Three small clamps hold an encoder up against the flat underside of a spindle housing. One unit takes three and we build 60 units, so 180 a year.

Radii are from the encoder's axis and heights from the seat. The encoder's flange has a radius of 45.2 mm and is 2.4 mm thick, give or take 0.13 mm. Beyond it is a groove, 42.9 mm in radius, that ends 4.4 mm from the seat, where the encoder's body widens again to 44.45 mm. The housing has three M2.5 threads, 7.5 mm deep, at radius 47.65 mm. At the tightest place its seat runs out only to about 50 mm.

The encoder weighs 0.43 kg. In the crate it sees 20 g, which makes 0.43 x 9.81 x 20 = 84 N. Every clamp must grip any flange within the tolerance, without shims. The unit works in a cleanroom.

A rigid step of 2.4 mm would miss a thin flange and stand crooked on a thick one. This cleat rocks instead. Its heel is relieved by 0.3 mm except for a rib outside the screw, and on that it tips until the lip meets the flange. For a flange 0.13 mm too thin the heel's inner edge tips about 0.1 mm nearer the seat, well within the relief.

At 0.3 N m the M2.5 screw pulls with about 0.3 / (0.2 x 0.0025) = 600 N. On a flange of 2.4 mm the middle of the rib is 1.9 mm outside the screw's axis and the middle of the lip's contact 3.5 mm inside, so the lip presses with 600 x 1.9 / 5.4 = 210 N. On a thin flange the tipped cleat bears on the rib's inner edge, 1.5 mm outside, and on the lip's tip, 4.5 mm inside, which leaves 600 x 1.5 / 6.0 = 150 N. Three then still give 450 N against the crate's 84 N.

The lip is part of a 9 mm disc, 1.6 mm thick. It overlaps the flange by 2 mm and leaves 0.4 mm in the groove. Its outer side is cut flat where the seat ends.

303 stainless machines cleanly and needs no coating. Each cleat is turned on the end of a bar, its heel milled there, and parted off.

CAD program (OpenSCAD, mm):

```openscad
// Cleat. A servo clamp: it rocks on the rib of its heel until its lip draws the encoder's flange, thick or thin, onto the housing.
// The origin is on the screw's axis, in the plane of the seat. Z runs down, away from the housing, and the encoder is on the -X side.

$fn = 96;

ENCODER_FLANGE = 2.4;
CLEAT_D = 9;
CLEAT_HIGH = 4;
CLEAT_FLAT = 2.35;
CLEAT_HOLE = 2.7;
CLEAT_RIB = 1.5;  // the heel bears only from here outward, beyond the screw
CLEAT_RELIEF = 0.3;
CLEAT_HEEL = [[CLEAT_FLAT, -3.7, 0.3], [CLEAT_FLAT, CLEAT_FLAT, 2], [-CLEAT_FLAT, CLEAT_FLAT, 2], [-CLEAT_FLAT, -1, 2], [0.4, -3.7, 1]];
eps = 0.01;

function xy(p) = [p[0], p[1]];
function unit(v) = v / norm(v);

// The arc that rounds corner p, between its neighbours a and b.
function arc(a, p, b, steps = 24) =
    let (
        u = unit(xy(a) - xy(p)),
        v = unit(xy(b) - xy(p)),
        half = asin(norm(u - v) / 2),
        centre = xy(p) + unit(u + v) * p[2] / sin(half),
        start = atan2(u[0], -u[1]),
        turn = 180 - 2 * half
    )
    [for (i = [0 : steps])
        let (t = start + turn * i / steps)
        centre + p[2] * [cos(t), sin(t)]];

// A convex face through counterclockwise corners [u, v, radius].
module outline(points) {
    n = len(points);
    polygon([for (i = [0 : n - 1])
        each arc(points[(i + n - 1) % n], points[i], points[(i + 1) % n])]);
}

difference() {
    union() {
        linear_extrude(ENCODER_FLANGE)
            outline(CLEAT_HEEL);
        translate([0, 0, ENCODER_FLANGE])
            linear_extrude(CLEAT_HIGH - ENCODER_FLANGE)
                difference() {
                    circle(d = CLEAT_D);
                    translate([CLEAT_FLAT, -CLEAT_D])
                        square([CLEAT_D, 2 * CLEAT_D]);
                }
    }
    translate([-CLEAT_D, -CLEAT_D, -eps])
        cube([CLEAT_D + CLEAT_RIB, 2 * CLEAT_D, CLEAT_RELIEF + eps]);
    translate([0, 0, -eps])
        cylinder(d = CLEAT_HOLE, h = CLEAT_HIGH + 2 * eps);
}
```
